Each side panel of a woodworking machine gets a bright horizontal band that takes scuffs from shoes and trolleys and lifts the look of a dark machine.

The panel is painted steel, 1516 mm wide and 306 mm high. Measured from its lower edge and its middle:
- the band's centre line is 53 mm up;
- the panel's face is flat from 4 mm up;
- a screw with a 10.5 mm head sits 43 mm up, 745 mm to each side of the middle, and must stay free for a screwdriver.

The panel lies 15 mm behind the frame's outer face, and the band must not reach past that face. No holes may be made in the panel. Dry indoor air, wiped with a damp cloth. The yearly need is 600.

A band that gets scuffed should have no coating to lose, so it is bare brushed stainless. Indoors, grade 430 resists a damp cloth and costs less than nickel grades.

With no holes allowed, it is stuck on with double-sided tape and is therefore a plain flat strip. The tape and the panel carry it, so 1 mm is thick enough, and it stays well inside the 15 mm recess.

The screw heads settle the length. Their inner edges are 745 - 5.25 = 739.75 mm from the middle; a 1464 mm strip ends at 732 and leaves 7.75 mm on each side. The height is 90 mm, so the lower edge is 8 mm above the panel's edge and 4 mm clear of its fold.

Laser cutting from brushed sheet gives the outline with 2 mm corner radii, which won't catch a cloth or a sleeve.

The model, in FreeCAD:

```python
"""Side trim. The origin is the middle of its back, 53 mm above the panel's lower edge; z is up and the bright face looks toward -y."""

import FreeCAD as App
import Part
from FreeCAD import Vector

BED_LENGTH = 3640
LEG_TUBE_WIDE = 200
LEG_PITCH = (BED_LENGTH - LEG_TUBE_WIDE) / 2
BAY = LEG_PITCH - LEG_TUBE_WIDE
TRIM_HIGH = 90
TRIM_THICK = 1
TRIM_INSET = 28
width = BAY

trim_long = width - 2 * TRIM_INSET
piece = Part.makeBox(trim_long, TRIM_THICK, TRIM_HIGH,
                     Vector(-trim_long / 2, -TRIM_THICK, -TRIM_HIGH / 2))
corners = [e for e in piece.Edges if abs(e.Length - TRIM_THICK) < 1e-6]
piece = piece.makeFillet(2, corners)

result = piece
Part.show(result)
```
